- Forms one side wall of a shallow box boom that lifts a screeding head.
- Datum: the boom's pivot axis; x forward, z up.
- Top sheet, 340 x 2.28 mm: its underside runs from (51, 24) up to a bend at (735, 195), inside radius 3, and down to (1,069, 73), where a thick nose plate closes the boom.
- Lower sheet, 320 x 1.52 mm, fits between the two sides, 25.4 mm under the top sheet.
- A 31.75 mm pivot tube passes through at the datum.
- The actuator acts on the top sheet at x = 606. If it stalls against a stuck head, the boom sees 1,100 N m there.
- Wet concrete, daily washing.
- Two a boom, 400 a year.

A wall cut to the boom's full line needs no joint at the bend, the highest point of the boom. I laser-cut each side in one piece from 6.35 mm S355 plate and weld it to both sheets.

It is 29.7 mm deep. That puts its lower edge 2.8 mm below the lower sheet, which gives the fillet weld a corner to sit in. The upper corner at the bend has the top sheet's 3 mm radius, and the lower one is eased to 20 mm.

With both sheets the box has a section modulus of about 13,600 mm³, so the stalled actuator causes 1,100 N m / 13,600 mm³ = 81 MPa.

At the pivot the strip is too shallow for the tube, so it swells to a 52 mm round eye. The 32.05 mm hole leaves 10 mm of metal round the tube.

The part in CadQuery (millimetres):

```python
"""Boom side. The origin lies on the pivot axis, with z up; forward is -x here, so the brief's x has its sign changed."""

import math
import cadquery as cq

T23 = 2.28
T64 = 6.35
T127 = 12.7
BEND = {T23: 3}
BOOM_PIVOT = (-200, 215)
BOOM_KNEE = (-935, 412)
BOOM_DEPTH = 32
BOOM_FALL = 14
NOSE_FALL = 20
BOOM_NOSE_X = -1281.3
PIVOT_TUBE = 31.75


def boom_top(x, down=0):
    """The point at x that lies so far under the boom's back."""
    fall = math.radians(BOOM_FALL if x > BOOM_KNEE[0] else NOSE_FALL)
    return (x, BOOM_KNEE[1] - abs(x - BOOM_KNEE[0]) * math.tan(fall) - down / math.cos(fall))


def boom_knee(down):
    """The corner of the knee that lies so far under the boom's back."""
    lean = math.radians(NOSE_FALL - BOOM_FALL) / 2
    reach = down / math.cos(math.radians(NOSE_FALL + BOOM_FALL) / 2)
    return (BOOM_KNEE[0] + reach * math.sin(lean), BOOM_KNEE[1] - reach * math.cos(lean))


def knee_edge(down):
    """Selects the edge across the plate at the knee."""
    x, z = boom_knee(down)
    return cq.selectors.NearestToPointSelector((x - BOOM_PIVOT[0], 0, z - BOOM_PIVOT[1]))


nose, (x, z), r = BOOM_NOSE_X + T127, BOOM_PIVOT, 26
side = cq.Workplane("XZ", origin=(-x, T64 / 2, -z))

bar = (
    side.polyline([
        boom_top(nose, T23),
        boom_top(nose, BOOM_DEPTH),
        boom_knee(BOOM_DEPTH),
        boom_top(x, BOOM_DEPTH),
        boom_top(x, T23),
        boom_knee(T23),
    ])
    .close()
    .extrude(T64)
    .edges(knee_edge(BOOM_DEPTH)).fillet(20)
    .edges(knee_edge(T23)).fillet(BEND[T23])
)
bar = bar.union(side.moveTo(x, z).circle(r).extrude(T64))
bar = bar.cut(side.moveTo(x, z).circle((PIVOT_TUBE + 0.3) / 2).extrude(T64))

result = bar
```
